Two plates, a warning and a rating, are mounted on the side of a mine robot's battery box. This part is the common backing between them and the box. Positions count from the warning plate's centre.
- Warning plate: 112 × 66, M3 screws on 104 × 58.
- Rating plate: 66 × 36, centre 102 to the right, M3 screws on 58 × 28.
- All these screws run on through the box's 3 mm wall into nuts. They are 10 long, and the nuts need 4; the plates are 1 thick.
- The box's side has a flat field about 214 long (from 73 left to 141 right) and 103 high (from 46 below to 57 above). More screws through it are allowed.
- Firedamp: no more than 10,000 mm² of plastic that can hold a charge may show, and no light alloy. The box wears conductive paint inside and out, which is earthed.
- Yearly need: 120.

Screw length sets the thickness. Of 10 mm, the plate takes 1, the wall 3 and the nut 4, so 2 are left. A 1.5 mm sheet fits with a little to spare.

PC-ABS V0 sheet of that thickness weighs about 40 g, against 250 g in steel. It is cut on a router, since a flat outline with holes needs no mould, and a laser would char PC-ABS and drive toxic fumes out of it.

The panel measures 214 × 99 with 4 mm corners. It reaches 17 past the warning plate on the left and 6 past the rating plate on the right. Eight of its 3.4 mm holes serve the plates. Five more, beside, above and below them, hold the panel's own edges against the box.

With both plates on, 21,200 − 9,800 = 11,400 mm² still shows. That is over the limit for plastic that can charge, so the panel wears conductive paint on both faces. Its screws bear on this paint and their nuts on the box's, which earths it. Without that earth the paint could itself charge and spark.

The part in build123d (millimetres):

```python
"""Box panel. The origin lies on the box's side, 34 right of and 60 above the warning plate's centre; x runs right, y up and z outward."""

import math
from build123d import *

WARNING_AT = (-34, -60)
WARNING = (112, 66)
RATING_AT = (68, -60)
RATING = (66, 36)
PANEL_AT, PANEL, PANEL_SCREWS = (0, -53.5), (214, 99, 1.5), [(-99, -60), (12, -14), (12, -98.5), (86, -14), (86, -98.5)]
CLEAR = {2: 2.4, 3: 3.4, 4: 4.5, 5: 5.5, 6: 6.6, 8: 9}


def corners(size, margin):
    return [(x * (size[0] / 2 - margin), y * (size[1] / 2 - margin)) for x in (-1, 1) for y in (-1, 1)]


def outline(points, plane=Plane.XY):
    """A face through points (u, v), each with its corner radius if it has one."""
    turn = sum(a[0] * b[1] - b[0] * a[1] for a, b in zip(points, [*points[1:], points[0]]))
    points = list(points if turn > 0 else points[::-1])
    spots, edges = [], []
    for before, here, after in zip([points[-1], *points], points, [*points[1:], points[0]]):
        p, radius = Vector(here[:2]), here[2] if len(here) > 2 else 0
        back, on = (Vector(before[:2]) - p).normalized(), (Vector(after[:2]) - p).normalized()
        half = math.acos(max(back.dot(on), -1)) / 2
        reach = radius / math.tan(half)
        spots.append((p + back * reach, p + (back + on).normalized() * (radius / math.sin(half) - radius) if radius else None, p + on * reach))
    for (start, middle, end), following in zip(spots, [*spots[1:], spots[0]]):
        if middle is not None:
            edges.append(Edge.make_three_point_arc(start, middle, end))
        if (following[0] - end).length > 1e-6:
            edges.append(Edge.make_line(end, following[0]))
    return plane * Face(Wire(edges))


def mirrored(half):
    """Both sides of an outline that is given for u > 0."""
    return [*half, *[(-p[0], *p[1:]) for p in half[::-1]]]


def oblong(size, radius):
    return mirrored([(size[0] / 2, -size[1] / 2, radius), (size[0] / 2, size[1] / 2, radius)])


def rounded(size, radius, plane=Plane.XY):
    return outline(oblong(size, radius), plane)


LABEL_SPOTS = [(x + u, z + v) for (x, z), size in ((WARNING_AT, WARNING), (RATING_AT, RATING)) for u, v in corners(size, 4)]

with BuildPart() as panel:
    extrude(rounded(PANEL, 4, Plane(PANEL_AT)), PANEL[2])
    with Locations(*LABEL_SPOTS, *PANEL_SCREWS):
        Hole(CLEAR[3] / 2)

result = panel.part
```
